Each corner of a welding cart needs a seat for a swivel castor, 1,200 seats a year. The frame corner is made of two 40 mm square steel tubes with 4 mm corner radii, meeting at a right angle, their undersides level. Measured from the two outer faces of the corner, the castor's swivel axis lies 46 mm in from both. Its 77 × 67 mm top plate is 2.5 mm thick and takes four M6 × 10 screws from below on a 61.5 × 51.5 mm pattern. Nothing may stand out past the tubes. On an uneven floor one castor can carry 1.25 kN, and its wheel trails 30 mm from the swivel axis. The cart is pushed over rough workshop floors.

Three of the four screws come up under a tube, where no nut can be reached, so the pad itself carries the M6 threads. It is an 84 mm square of 8 mm S235, laser cut, tapped, and welded under the corner. The size follows from the swivel axis: 46 mm less 4 mm on each side keeps the pad's edge off the tubes' rounded corners and leaves a ledge for the weld.

The screws reach 10 − 2.5 = 7.5 mm into the 8 mm plate, so they can't touch the tube above. The swivel axis lies 6 mm inside the tube's inner face, and the trailing wheel adds 30 mm. That bends the pad with 1,250 × 36 = 45,000 N mm, or 50 MPa over its 84 mm width, well within S235. The corners are rounded to 4 mm.

The model, in FreeCAD:

```python
"""Castor pad. The origin lies on the swivel axis, 46 mm in from both outer faces of the corner, in the pad's underside; z points up to the tubes."""

import FreeCAD as App
import Part
from FreeCAD import Vector

PAD_T = 8
CASTOR_HOLES = (61.5, 51.5)
CASTOR_PAD = 84
Z = Vector(0, 0, 1)


def corners(pitch_x, pitch_y, z, along, centre=(0, 0)):
    return [(Vector(centre[0] + sx * pitch_x / 2, centre[1] + sy * pitch_y / 2, z), along) for sy in (-1, 1) for sx in (-1, 1)]


def drill(part, holes, d, depth):
    """Cuts the holes into the part that is being built."""
    return part.cut([Part.makeCylinder(d / 2, depth, at, along) for at, along in holes])


CASTOR_PAD_HOLES = corners(*CASTOR_HOLES, PAD_T, -Z)
length = CASTOR_PAD
width = CASTOR_PAD
t = PAD_T
holes = CASTOR_PAD_HOLES

plate = Part.makeBox(length, width, t, Vector(-length / 2, -width / 2, 0))
plate = plate.makeFillet(4, [e for e in plate.Edges if e.BoundBox.ZLength > t / 2])
plate = drill(plate, holes, 6, t)

result = plate
Part.show(result)
```
